The track unit of a stair climber swings on the truck's fixed 20 mm axle. It needs a cross member round that axle, which carries its bearings and ties its side plates together.

- Frame lugs: inner faces 348 mm apart. At each end go a 2 mm shim, a bush flange 1.5 mm thick and 0.3 mm of play.
- Bushes: 23 mm outside, 15 mm long behind the flange, pressed in. Flange 30 mm.
- Steel side plates, 2.5 mm thick, join it 117 mm either side of the middle; an 8 mm motor plate joins it at 56 mm.
- A drive chain runs 24 mm above and 17 mm below the axis.
- Load: 1.6 kN, the weight of the loaded frame, at worst all on one bush.
- Chain pull: 3.9 kN at the drive's peak. It acts on the motor plate, 81 mm from the middle.
- 300 per year.

The neighbours leave 348 - 4 - 3 - 0.6 = 340.4 mm for the length. The lower chain run limits the radius to 17 mm. A 28 mm tube keeps 3 mm clear of it.

The plates are steel and are welded on, so the tube is S355. With a 22 mm bore it clears the axle by 1 mm all round, and only the bushes touch.

Each end is bored to 23 mm H7 over 16.5 mm, a little deeper than the bush, so the flange always seats. That takes just 0.5 mm off the wall. The ends are chamfered by 0.5 mm for pressing in.

From side plate to bush the overhang is 46 mm: 1.6 kN x 46 mm = 74 N m, or 55 MPa on 1,334 mm³. The chain bends the tube more. The nearer side plate takes 3.9 kN x (117 + 81) / 234 = 3.3 kN of its pull, and at the motor plate, 61 mm away, that makes 201 N m, or 151 MPa. Even both moments added up give only 206 MPa, and S355 yields at 355 MPa. The tube is faced and bored on the lathe.

CAD program (OpenSCAD, mm):

```openscad
// Pivot tube, along z. One end lies on z = 0, its middle on z = 170.2.

$fn = 96;

PLATE = 6;
EDGE = 0.5;  // lead-in on turned ends and bores
SHIM = [28, 20, 2];
FRAME_X = 200;  // outer faces of the uprights
TUBE_W = 20;
INNER_X = FRAME_X - TUBE_W;
PIVOT_TUBE_D = 28;
PIVOT_TUBE_BORE = 22;
BUSH_D = 23;
BUSH_L = 16.5;
BUSH_WALL = 1.5;
PIVOT_TUBE_X = INNER_X - PLATE - SHIM[2] - BUSH_WALL - 0.3;
eps = 0.01;

// Cuts a hole up from z = 0, with a lead-in at its mouth.
module bored(d, depth) {
    translate([0, 0, -eps])
        cylinder(d = d, h = depth + eps);
    translate([0, 0, -eps])
        cylinder(r1 = d / 2 + EDGE + eps, r2 = d / 2, h = EDGE + eps);
}

// A turned bar with both ends chamfered.
module bar(d, length, edge) {
    rotate_extrude()
        polygon([
            [0, 0],
            [d / 2 - edge, 0],
            [d / 2, edge],
            [d / 2, length - edge],
            [d / 2 - edge, length],
            [0, length]
        ]);
}

module tube() {
    difference() {
        bar(PIVOT_TUBE_D, 2 * PIVOT_TUBE_X, EDGE);
        translate([0, 0, -eps])
            cylinder(d = PIVOT_TUBE_BORE, h = 2 * PIVOT_TUBE_X + 2 * eps);
        bored(BUSH_D, BUSH_L);  // H7
        translate([0, 0, 2 * PIVOT_TUBE_X])
            mirror([0, 0, 1])
                bored(BUSH_D, BUSH_L);  // H7
    }
}

tube();
```
